Inside a mobile robot, one removable carrier holds the power electronics above the drive motors. It rests on two cross tubes, 25 mm wide, whose centrelines are 115 mm ahead of and behind its middle. M6 bolts come up through the tubes at 60 mm either side of the middle; only their heads can be reached.

It must carry:
- a controller board 120 x 90 mm (holes 112 x 82, M3);
- two amplifier boards 90 x 64 mm (holes 82 x 56, M3);
- a contactor 50 x 44 mm (M4, 62 apart);
- a converter 100 x 55 mm (M4, 112 apart), which sheds about 15 W.

Motor leads rise 40 mm either side of the middle and 12 mm ahead of it, through rubber bushes for 20 mm holes. Everything leaves as one unit through an opening 274 mm wide. Yearly need: 60.

The shelf has to spread heat, give threads to many small units and pass a 274 mm opening. A flat 5052 aluminium plate does all three, and laser cutting needs no tool.

It is 268 mm wide, so 3 mm is free on each side as it slides out. At 255 mm long it ends flush with the outer edges of both cross tubes. A thickness of 5 mm gives seven turns of M4 thread and ten of M3, so the contactor and the converter screw straight into the plate. The three boards stand on 10 mm pillars screwed into it, which keep their soldered sides off the metal.

The bolts can only be turned from below. Four self-clinching M6 nuts therefore sit on top, and nobody has to hold them.

The amplifiers lie side by side at the front, with the controller and converter behind and the contactor at one side. That leaves a free strip for the two 20 mm lead holes, so the motor leads come up between the boards they serve. Corners of 6 mm radius keep the plate from catching on the way in.

CAD program (build123d, mm):

```python
"""Power shelf. The origin is the middle of its underside, and the front faces -y."""

from typing import NamedTuple
from build123d import *

TRIPOD = 6.35  # 1/4-20 UNC, the camera thread of ISO 1222
PITCH = {3: 0.5, 4: 0.7, 5: 0.8, 6: 1, 8: 1.25, TRIPOD: 1.27}  # ISO 261 coarse threads
TAP_DRILL = {3: 2.5, 4: 3.3, 5: 4.2, 6: 5, 8: 6.8, TRIPOD: 5.1}
CLINCH = {4: (5.4, 7.9, 2), 5: (6.4, 8.7, 2), 6: (8.7, 11, 4)}  # self-clinching nuts: shank, body, height
CROSS_Y = 115
SHELF = (268, 255, 5)  # it draws out through a battery opening
SHELF_BOLT_X = 60  # bolted from below
BOARD = (120, 90)
AMPLIFIER = (90, 64)
BOARD_EDGE = 4
CONTROLLER_AT, AMPLIFIERS_AT = (-70, 52), ((-86, -62), (10, -62))
CONTACTOR_AT, CONVERTER_AT = (92, 0), (66, 68)
CONTACTOR, CONVERTER = (50, 44, 52), (100, 55, 30)
EAR = 12
MOTOR_LEAD_X, SHELF_LEAD_Y = 40, -12
GROMMET_HOLE = 20


class Holes(NamedTuple):
    """Like holes: their mouths, the way the tool goes, diameter or thread, and depth."""

    spots: list
    way: tuple
    d: float
    depth: float
    kind: str = "drill"
    blind: bool = False
    sink: float = 0
    recess: tuple = (0, 0)


DOWN = (0, 0, -1)


def tapped(size, spots, way, depth, blind=False):
    return Holes(spots, way, size, depth, "tap", blind)


def grid(w, d, z, x=0, y=0):
    return [(x + i * w / 2, y + j * d / 2, z) for i in (-1, 1) for j in (-1, 1)]


def board_holes(size, z, x=0, y=0):
    return grid(size[0] - 2 * BOARD_EDGE, size[1] - 2 * BOARD_EDGE, z, x, y)


def ears(size, z, x=0, y=0):
    return [(x + i * (size[0] + EAR) / 2, y, z) for i in (-1, 1)]


SHELF_NUT_HOLES = Holes(grid(2 * SHELF_BOLT_X, 2 * CROSS_Y, SHELF[2]), DOWN, CLINCH[6][0], SHELF[2])
SHELF_BOARD_THREADS = tapped(3, board_holes(BOARD, SHELF[2], *CONTROLLER_AT) + [p for at in AMPLIFIERS_AT for p in board_holes(AMPLIFIER, SHELF[2], *at)], DOWN, SHELF[2])
SHELF_UNIT_THREADS = tapped(4, ears(CONTACTOR, SHELF[2], *CONTACTOR_AT) + ears(CONVERTER, SHELF[2], *CONVERTER_AT), DOWN, SHELF[2])
SHELF_LEAD_HOLES = Holes([(i * MOTOR_LEAD_X, SHELF_LEAD_Y, SHELF[2]) for i in (-1, 1)], DOWN, GROMMET_HOLE, SHELF[2])
POINT = 0.3  # height of a 118 degree drill point, in diameters


def facing(spot, way):
    """A place whose z points the given way."""
    return Plane(spot, z_dir=way).location


def core(holes):
    """Diameter and depth of the drill that goes ahead of a tap or a reamer."""
    if holes.kind == "tap":
        return TAP_DRILL[holes.d], holes.depth + 2 * PITCH[holes.d] * holes.blind
    if holes.kind == "ream":
        return round(holes.d - 0.2, 1), holes.depth + 0.8 * holes.blind
    return holes.d, holes.depth


def turned(*outline, mode=Mode.ADD):
    """Revolves an outline of (radius, z) about the z axis."""
    with BuildSketch(Plane.XZ) as half:
        Polygon(*outline, align=None)
    revolve(half.sketch, Axis.Z, mode=mode)


def drill(*patterns):
    """Cuts hole patterns, with their countersinks, counterbores and drill points."""
    for holes in patterns:
        r, (pilot, deep), over = holes.d / 2, core(holes), 0 if holes.blind else 0.01
        mouth = [(r, 0.01)]
        if holes.sink:
            mouth = [(holes.sink / 2 + 1.2, 1.2), (r, r - holes.sink / 2)]
        elif holes.recess[1]:
            mouth = [(holes.recess[0] / 2, 0.01), (holes.recess[0] / 2, -holes.recess[1]), (r, -holes.recess[1])]
        end = [(pilot / 2, -holes.depth), (pilot / 2, -deep)] * (holes.blind and pilot < holes.d) + [(0, -deep - POINT * pilot * holes.blind - over)]
        with BuildPart() as tool:
            turned((0, mouth[0][1]), *mouth, (r, -holes.depth - over), *end)
        add([facing(p, -Vector(holes.way)) * tool.part for p in holes.spots], mode=Mode.SUBTRACT)


def slab(w, d, z0, z1, r=0, at=(0, 0), mode=Mode.ADD):
    """Extrudes a rectangle with round corners from z0 to z1."""
    with BuildSketch(Plane.XY.offset(z0)) as plan:
        with Locations(at):
            RectangleRounded(w, d, r) if r else Rectangle(w, d)
    extrude(plan.sketch, amount=z1 - z0, mode=mode)


with BuildPart() as shelf:
    slab(SHELF[0], SHELF[1], 0, SHELF[2], 6)
    drill(SHELF_NUT_HOLES, SHELF_BOARD_THREADS, SHELF_UNIT_THREADS, SHELF_LEAD_HOLES)

result = shelf.part
```
